On a drone's camera plate, this fixed half of a quick-release clamp holds a sliding shoe 60 mm long, with a 38 mm, 45° dovetail on a 0.8 mm land. From the middle of its seat (x toward the moving jaw, y along the shoe, z up), two M4 screws fix it at (0, ±6.5) and the shoe's underside lies at z 10; the jaw, 1 mm beyond x 15.5, needs an M5 spindle at y 0, 4 mm guide pins at y ±15.5 and 4.5 mm springs at y ±9, all at z 5.5. Screw heads 5.7 mm across and 1.65 mm high under the shoe at y ±26 must limit its slide to 10 mm each way. It also seats a 9 × 4 mm bubble level, withstands 500 N from the jaw and 80 N from the camera, and works outdoors; 300 are needed a year.

The dovetail, the pins and the spindle must stay true to one another under 500 N, so the body is milled from 6061 in one piece and anodised. Bed and undercut lip are cut from above, and the jaw's holes from the side.

The lip overhangs the bed at 45° along the whole 65 mm, so it still holds about 50 mm of the shoe at full slide. Two troughs 13 mm wide and 2 mm deep take the screw heads. They start 13.15 mm from the middle, where a head stops after 10 mm of travel, so a slack clamp keeps its shoe.

The mounting screws are countersunk just below the bed. Pin holes are reamed to 3.98 mm for a press fit and end at the troughs' edge, which leaves 2.5 mm of metal above them. The level's pocket is the thin spot, with 1.3 mm left at the foot of the dovetail. Scale lines are engraved along the top.

The model, in CadQuery:

```python
"""Clamp body."""

import cadquery as cq

M4_CLEAR = 4.2
EDGE_BREAK = 0.3
BUTTON_HEAD = {2.5: (4.7, 1.4, 1.5), 3: (5.7, 1.65, 2), 4: (7.6, 2.2, 2.5)}  # ISO 7380: diameter, height, key
SUNK_HEAD = {3: (6.72, 1.86, 2), 4: (8.96, 2.48, 2.5)}  # ISO 10642
CLAMP_L = 65
CLAMP_H = 14
CLAMP_FLOOR = 10
SHOE_W = 38
DOVETAIL_LAND = 0.8
DOVETAIL_X, LIP_X, BODY_X = SHOE_W / 2 + DOVETAIL_LAND, 16.5, 15.5
BACK_X = -32
CLAMP_END_X = 25
CLAMP_FLAT = 15
CLAMP_BEVEL = 0.4
CLAMP_SCREWS = [(0, 6.5), (0, -6.5)]
TROUGH_W, TROUGH_DEPTH = 13, 2
STOP_Y = 26
SHOE_TRAVEL = 10
TROUGH_Y = STOP_Y - SHOE_TRAVEL - BUTTON_HEAD[3][0] / 2
SPINDLE_Z = 5.5
SPINDLE_D = 5
SPINDLE_THREAD = 10.5
PIN_Y = 15.5
PIN_GRIP = 8
PIN_SEAT = 3.98  # reamed, a press fit for the m6 pin
SPRING_Y = 9
SPRING_HOLE = 5
SPRING_BODY_DEPTH = 8
LEVEL_X, LEVEL_D, LEVEL_H, LEVEL_PLAY = -25.7, 9, 4, 0.2
TICK_DEPTH, TICK_ENDS = 0.15, {1: 20, 5: 20.8, 10: 22}
TICKS = [-30, -25, *range(-20, 21), 25, 30]
SIDES = (1, -1)


def tick_end(y):
    return TICK_ENDS[max(step for step in TICK_ENDS if y % step == 0)]


def tick(y):
    """The vee cutter of an engraved scale line, from its outer end inwards."""
    return (
        cq.Workplane("YZ", origin=(-tick_end(y), 0, 0))
        .polyline([(y - TICK_DEPTH, CLAMP_H), (y, CLAMP_H - TICK_DEPTH), (y + TICK_DEPTH, CLAMP_H)])
        .close()
        .extrude(TICK_ENDS[10] - BODY_X)
    )


end = CLAMP_L / 2
body = (
    cq.Workplane("XY")
    .polyline([(BODY_X, -end), (BODY_X, end), (-CLAMP_END_X, end), (BACK_X, CLAMP_FLAT), (BACK_X, -CLAMP_FLAT), (-CLAMP_END_X, -end)])
    .close()
    .extrude(CLAMP_H)
    .edges("|Z").edges(">>X[1]").fillet(4)
    .edges("|Z and <X").fillet(20)
    .edges("|Z and >X").fillet(1)
    .copyWorkplane(cq.Workplane("XY", origin=(LEVEL_X, 0, CLAMP_H)))
    .pushPoints([(0, 0)])
    .hole(LEVEL_D + LEVEL_PLAY, LEVEL_H)
    .faces(">Z").edges().chamfer(CLAMP_BEVEL)
)

bed = (
    cq.Workplane("XZ")
    .polyline([(BODY_X, CLAMP_FLOOR), (BODY_X, CLAMP_H), (-LIP_X, CLAMP_H), (-LIP_X, CLAMP_FLOOR + DOVETAIL_X - LIP_X), (-DOVETAIL_X, CLAMP_FLOOR)])
    .close()
    .extrude(CLAMP_L, both=True)
)
floor = cq.Workplane("XY", origin=(0, 0, CLAMP_FLOOR))
troughs = (
    cq.Workplane("XY", origin=(0, 0, CLAMP_FLOOR))
    .pushPoints([(0, side * (TROUGH_Y + CLAMP_L / 2)) for side in SIDES])
    .slot2D(CLAMP_L, TROUGH_W, 90)
    .extrude(-TROUGH_DEPTH)
)
face = cq.Workplane("YZ", origin=(BODY_X, 0, SPINDLE_Z))

body = (
    body.cut(bed)
    .cut(troughs)
    .copyWorkplane(floor)
    .pushPoints(CLAMP_SCREWS)
    .cskHole(M4_CLEAR, SUNK_HEAD[4][0] + 2 * EDGE_BREAK, 90)
    .copyWorkplane(face)
    .pushPoints([(0, 0)])
    .hole(SPINDLE_D, SPINDLE_THREAD)
    .copyWorkplane(face)
    .pushPoints([(side * PIN_Y, 0) for side in SIDES])
    .hole(PIN_SEAT, PIN_GRIP + 1)
    .copyWorkplane(face)
    .pushPoints([(side * SPRING_Y, 0) for side in SIDES])
    .hole(SPRING_HOLE, SPRING_BODY_DEPTH)
    .cut(cq.Workplane("XY").newObject([tick(y).val() for y in TICKS if y]))
)

result = body
```
